A loose fixture for a small rotary table carries two adjustable stops against which work is set by hand. The stops are M6 × 50 screws threaded up to their heads, which are 10 mm across and 6 mm high. They lie parallel, 106 mm apart and 14 mm above the face on which the fixture rests, and a hexagon key must reach them from behind. While the table is parked it lies on the table's cradle, in a flat space 126 mm long in the screws' direction and 170 mm wide, where coolant may wet it. Nothing holds it there and the cradle tilts 120° either way, so it must be lifted off before the table moves. Loads are hand forces only; 200 are needed each year.

Hand loads and frequent lifting favour aluminium: in 6061-T6 the bracket weighs about 0.3 kg. It is milled from a block and left bare, since coolant at most stains it.

The plan is a fork, 120 × 48 mm and 33 mm high. A 20 mm bar joins two arms 22 mm wide, leaving the middle open. Each arm has an M6 thread 18 mm long, three times the screw's diameter. With its head seated, a 50 mm screw projects 32 mm past the arm, so bracket and screws take 80 mm of the 126 mm space.

A 13 mm high notch runs from each thread to the back, so the 10 mm head can move and the key goes straight in. The fork's inner corners have 6.5 mm radii, which a 12 mm cutter can follow.

The model, in FreeCAD:

```python
"""Stop bracket."""

import FreeCAD as App
import Part
from FreeCAD import Vector

STOP_L = 48
STOP_W = 120
STOP_H = 33
STOP_BAR = 20
STOP_ARM = 22
STOP_SCREW_X, STOP_SCREW_Y, STOP_SCREW_H, STOP_NOTCH, STOP_R = 6, 53, 14, 13, 6.5


def facing(at, normal):
    """A place whose z points along normal."""
    return App.Placement(Vector(*at), App.Rotation(Vector(0, 0, 1), Vector(*normal)))


def drill(shape, places, d, depth):
    """Holes that go in against each place's z."""
    hole = Part.makeCylinder(d / 2, depth, Vector(0, 0, -depth))
    return shape.cut([hole.transformed(place.toMatrix()) for place in places])


def slot(x, y, z, spacing, width):
    """A slot along y, in the plane at x."""
    r = width / 2
    y0, y1 = y - spacing / 2, y + spacing / 2
    edges = [
        Part.LineSegment(Vector(x, y0, z - r), Vector(x, y1, z - r)).toShape(),
        Part.Arc(Vector(x, y1, z - r), Vector(x, y1 + r, z), Vector(x, y1, z + r)).toShape(),
        Part.LineSegment(Vector(x, y1, z + r), Vector(x, y0, z + r)).toShape(),
        Part.Arc(Vector(x, y0, z + r), Vector(x, y0 - r, z), Vector(x, y0, z - r)).toShape(),
    ]
    return Part.Face(Part.Wire(edges))


STOP_SEATS = [facing((STOP_SCREW_X, s * STOP_SCREW_Y, STOP_SCREW_H), (-1, 0, 0)) for s in (-1, 1)]
STOP_TAPS = [(STOP_SEATS, 6, STOP_L / 2 - STOP_SCREW_X)]

bracket = Part.makeBox(STOP_L, STOP_W, STOP_H, Vector(-STOP_L / 2, -STOP_W / 2, 0))

# the opening between the arms
opening = Part.makeBox(
    STOP_L * 1.5 - STOP_BAR,
    STOP_W - 2 * STOP_ARM,
    STOP_H,
    Vector(STOP_BAR - STOP_L / 2, STOP_ARM - STOP_W / 2, 0),
)
upright = [e for e in opening.Edges if e.BoundBox.ZLength > STOP_H / 2]
bracket = bracket.cut(opening.makeFillet(STOP_R, upright))

# room for the stop screws' heads
for s in (-1, 1):
    notch = slot(STOP_SCREW_X, s * STOP_W / 2, STOP_SCREW_H, STOP_W - 2 * STOP_SCREW_Y, STOP_NOTCH)
    bracket = bracket.cut(notch.extrude(Vector(-STOP_L, 0, 0)))

bracket = drill(bracket, *STOP_TAPS[0])

result = bracket.removeSplitter()
Part.show(result)
```
